- Covers the service hatch at the rear of a robot's elbow housing, where the wrist cables are plugged.
- Datum: the elbow axis for heights, the forearm's mid-plane for left and right.
- Hatch: from 30.5 mm right to 38 mm left, 94 to 161.5 mm high, R9 corners.
- Flat face round it: from 36 mm right to 52 mm left, 60 to 175 mm high. Its upper right corner slopes off, from 36 mm right at 164 mm high to 30 mm right at 174.
- M4 threads: 24 right and 43 left at 84 mm high; 20 right at 167.
- A 6 mm cable stay is screwed on over the cover, with two M5 screws 46 mm left, at 146 and 162 mm high.
- A recess below the hatch reaches down to 78 mm; screw heads in it come within 0.8 mm of the face.
- 1,500 a year; dust and spatter.

With screw heads only 0.8 mm behind it, the cover has to be flat on the inside. A 2 mm plate of DC01, cut by laser, is enough.

Its outline follows the face: from 32 mm right to 52 mm left, and from 77 to 172 mm high. The upper right corner is cut off at a slant, because the housing slopes away there and a square corner would just overhang the edge.

Three M4 screws hold it. The stay's two M5 screws pass through 5.5 mm holes into the housing, so the stay's load goes into the casting and the cover is only clamped between. The stay has to come off before the cover does.

The overlap is 10 mm or more above and on the left, but only 1.5 mm on the right, where the face is narrow, and 1 mm below the recess. That keeps spatter out; it is not a dust seal.

The part in CadQuery (millimetres):

```python
"""Elbow cover."""

import cadquery as cq

CLEARANCE = {3: 3.4, 4: 4.5, 5: 5.5, 6: 6.6, 8: 9, 10: 11}
HOUSING_BACK = -55
THICKNESS = 2
BACK_SCREWS = [(-24, 84), (43, 84), (-20, 167)]
STAY_SCREWS = [(46, z) for z in (146, 162)]

edge = [(-32, 77), (52, 77), (52, 172), (-26, 172), (-32, 162)]

result = (
    cq.Workplane("YZ", origin=(HOUSING_BACK, 0, 0))
    .polyline(edge)
    .close()
    .extrude(-THICKNESS)
    .edges("|X")
    .fillet(5)
    .pushPoints(BACK_SCREWS)
    .hole(CLEARANCE[4])
    .pushPoints(STAY_SCREWS)
    .hole(CLEARANCE[5])
)
```
